On a 1/14 excavator the boarding ladder's handrails fold together with it. This part is the rail's inner arm; one stands on each side of the ladder, 120 a year.

It swings by 112° on a fixed post. Its far joint carries an outer rail and must stay parallel to the ladder's upper flight. With the ladder folded, that flight's far joint lies 36 mm outward and 97 mm up from its pivot, so the arm's joint must lie the same from the arm's pivot. At both joints the arm holds a 3 mm journal, seated on its face by an M2 screw reaching 2 mm beyond the journal; the neighbours turn on it. Those neighbours run 0.3 mm from that face.

The arm should look like a slim rail that runs on a little past the joint. It carries only the outer rail and the odd touch of a hand, outdoors.

Two things matter: the distance between the joints, and a slim look. If the joints' spacing differs from the flight's 103.5 mm, the linkage still folds freely, but it is no longer a parallelogram: with the post's two pivots 87 mm apart, each millimetre of error tilts the outer rail by up to 1.2°. So both holes are drilled in a jig, 36 and 97 mm apart in the two directions.

The arm is cut from 2 mm stainless 304. Flat plate suits the 0.3 mm gap beside it.

The rail itself is a bar only 2.6 mm wide, too narrow for a hole. Round pads of 6 mm at each joint leave 2 mm of metal round the 2 mm holes, which are tapped for the journals' screws; the plate gives them five threads.

The bar runs 27 mm past the far joint, its round end included. A small three-cornered web between that end and the joint stiffens the place where the outer rail hangs.

The model, in build123d:

```python
"""Handrail. The bar from the post, with the flag that carries the outer handrail.

Drawn folded, in the excavator's own axes: the arm's pivot lies at y = -181, z = 245, outward is -y and up is +z. The plate's middle is at x = 0.
"""

from math import acos, atan2, cos, degrees, dist, radians, sin, tan
from build123d import *

def polar(radius, angle, centre=(0, 0)):
    return centre[0] + radius * cos(radians(angle)), centre[1] + radius * sin(radians(angle))


CUT = Mode.SUBTRACT
RAIL_BAR = 2.6
PLATE = 2
LADDER_PIVOT = (-200, 160)
LADDER_KNEE = (-236, 257)
HANDRAIL_PIVOT = (-181, 245)
HANDRAIL_JOINT = tuple(a + b - c for a, b, c in zip(HANDRAIL_PIVOT, LADDER_KNEE, LADDER_PIVOT))


def across(x=0):
    """A plane seen from behind: sketches are (y, z), and grow toward +x."""
    return Plane.YZ.offset(x)


def rounded_path(points, radii, closed):
    """The edges through the points, each corner rounded by its radius."""
    points, runs = [Vector(p) for p in points], []
    for k, (p, r) in enumerate(zip(points, radii)):
        if not r or not closed and k in (0, len(points) - 1):
            runs.append((p, None, p))
            continue
        a, b = (points[k - 1] - p).normalized(), (points[(k + 1) % len(points)] - p).normalized()
        half = acos(a.dot(b)) / 2
        runs.append((p + a * (r / tan(half)), p + (a + b).normalized() * (r / sin(half) - r), p + b * (r / tan(half))))
    edges = []
    for k, (start, middle, end) in enumerate(runs):
        if middle is not None:
            edges.append(Edge.make_three_point_arc(start, middle, end))
        onward = runs[(k + 1) % len(runs)][0]
        if (closed or k < len(runs) - 1) and (onward - end).length > 1e-6:
            edges.append(Edge.make_line(end, onward))
    return edges


def outline(points, plane=Plane.XY, radius=0):
    """A face through corners (u, v) or (u, v, radius)."""
    if sum(a[0] * b[1] - b[0] * a[1] for a, b in zip(points, [*points[1:], points[0]])) < 0:
        points = points[::-1]
    return plane * Face(Wire(rounded_path([p[:2] for p in points], [p[2] if len(p) > 2 else radius for p in points], True)))


def discs(d, centres, plane=Plane.XY):
    return [plane * Pos(*c) * Face(Wire.make_circle(d / 2)) for c in centres]


def belt_ways(circles):
    """The angle at which a belt leaves each of the circles (u, v, radius), listed anticlockwise."""
    return [degrees(atan2(b[1] - a[1], b[0] - a[0]) - acos((a[2] - b[2]) / dist(a[:2], b[:2]))) for a, b in zip(circles, [*circles[1:], circles[0]])]


def hull(circles, plane=Plane.XY):
    """The face inside a belt round the circles."""
    ways, edges = belt_ways(circles), []
    for k, c in enumerate(circles):
        start, end, onward = ways[k - 1], ways[k], circles[(k + 1) % len(circles)]
        if c[2]:
            edges.append(Edge.make_three_point_arc(*(polar(c[2], start + (end - start) % 360 * f, c) for f in (0, 0.5, 1))))
        edges.append(Edge.make_line(polar(c[2], end, c), polar(onward[2], end, onward)))
    return plane * Face(Wire(edges))


def bar(a, b, width, plane=Plane.XY):
    """A strip with round ends from a to b."""
    return hull([(*a, width / 2), (*b, width / 2)], plane)


def slab(faces, thickness, mode=Mode.ADD):
    """Extrudes equally to both sides of the sketch."""
    extrude(faces, thickness / 2, both=True, mode=mode)


def drill(d, centres, plane=Plane.XY, depth=None):
    """Holes into the face that the plane looks out of; without a depth, right through."""
    if depth:
        extrude(discs(d, centres, plane), -depth, mode=CUT)
    else:
        slab(discs(d, centres, plane), 1400, CUT)


tip = (-227, 366)
with BuildPart() as rail:
    slab([bar(HANDRAIL_PIVOT, tip, RAIL_BAR, across()), *discs(6, [HANDRAIL_PIVOT], across())], PLATE)
    slab(outline([(-226, 363), (-228, 339, 1), (-215.5, 337)], across()), PLATE)
    slab(discs(6, [HANDRAIL_JOINT], across()), PLATE)
    drill(2, [HANDRAIL_PIVOT, HANDRAIL_JOINT], across())

result = rail.part
```
